This conductor takes 320 A continuously from a supply cable's lug to one pole of a meter socket.

Datum: the supply stud's axis, and the box's back wall. At the supply end the conductor's back face lies 22 mm forward. It carries its own M10 stud, which has an 11 mm ribbed neck. The lug on it has a rib whose near side is 19.5 mm below the axis; the rib must find an edge there, so that the lug can't turn under the wrench.

The pole's M10 stud is 151 mm to the right at the same height, on a copper pad 35 mm forward. The pad sits on an insulating block, 31 mm high, whose edge is 125.5 mm to the right. On the way the conductor passes through a barrier 56.5 mm to the right, by an opening 38.6 mm high, from 22 to 28 mm forward. Yearly need: 15,000.

Copper bar of 38 x 5 mm fills the barrier's opening with 0.3 mm at each edge. It carries 320 / 190 = 1.7 A/mm². Between the studs it loses only about 1.4 W. The 38 mm width also puts the lower edge 19 mm from the axis, half a millimetre from the lug's rib.

The bar stays flat through the barrier, then climbs 13 mm at 45 degrees and is level again before the block's edge. The inside bend radius is 5 mm, one thickness.

At the supply end a 10.9 mm hole grips the stud's ribbed neck. At the pole the hole is 12 mm over a 10 mm stud, so 1 mm of error in any direction can be taken up. That leaves 130 mm² beside the hole, still only 2.5 A/mm². The bar is stamped and bent in a die, then tinned so that the bolted joints stay sound outdoors.

CAD program (FreeCAD, mm):

```python
"""Left bus.

x runs to the right from the middle of the box, which is 138.5 mm to the right of the supply stud's axis; y runs up from that axis, z forward from the back wall.
"""

import FreeCAD as App
import Part
from FreeCAD import Vector

METER_X = 63.5
BLOCK_H = 31
TERMINAL_T, TERMINAL_STUD = 4, (51, 85.5)
DECK = BLOCK_H + TERMINAL_T
BAR_T = 5
BUS_W = 38
STUD_HOLE = 12
LINE_STUDS = [(-138.5, 22), (-54.5, 47)]  # x, and the height of the bus's back
POLE_X = (METER_X - TERMINAL_STUD[0], METER_X + TERMINAL_STUD[0])
STUD_NECK = (11, 3.5)
STUD_SEAT = STUD_NECK[0] - 0.1  # the neck's ribs bite in, so the stud neither turns nor backs out; drawn at their mean diameter


def strip(points, thickness, radius=None):
    """Section of bent sheet along a centre line, with this inside radius."""
    line, radius = [Vector(px, 0, pz) for px, pz in points], radius or thickness
    normals = [Vector(a.z - b.z, 0, b.x - a.x).normalize() for a, b in zip(line, line[1:])]
    half = thickness / 2
    edges = []
    for side in (1, -1):
        start = line[0] + normals[0] * (side * half)
        for p, a, b in zip(line[1:-1], normals, normals[1:]):
            turn = 1 if a.x * b.z - a.z * b.x > 0 else -1
            centre = p + (a + b) * (turn * (radius + half) / (1 + a.dot(b)))
            r = radius + half - turn * side * half  # inner or outer face of the bend
            first, middle, last = [centre - n * (turn * r) for n in (a, (a + b).normalize(), b)]
            edges.append(Part.LineSegment(start, first).toShape())
            edges.append(Part.Arc(first, middle, last).toShape())
            start = last
        edges.append(Part.LineSegment(start, line[-1] + normals[-1] * (side * half)).toShape())
    for p, n in ((line[0], normals[0]), (line[-1], normals[-1])):
        edges.append(Part.LineSegment(p - n * half, p + n * half).toShape())
    return Part.Face(Part.Wire(Part.sortEdges(edges)[0]))


x, z = LINE_STUDS[0]
low, high = z + BAR_T / 2, DECK + BAR_T / 2
section = strip([(x - 27, low), (-30, low), (-17, high), (POLE_X[0] + 19, high)], BAR_T)
bus = section.translated(Vector(0, -BUS_W / 2, 0)).extrude(Vector(0, BUS_W, 0))
bus = bus.cut(Part.makeCylinder(STUD_SEAT / 2, BAR_T + 2, Vector(x, 0, z - 1)))
bus = bus.cut(Part.makeCylinder(STUD_HOLE / 2, BAR_T + 2, Vector(POLE_X[0], 0, DECK - 1)))

result = bus
Part.show(result)
```
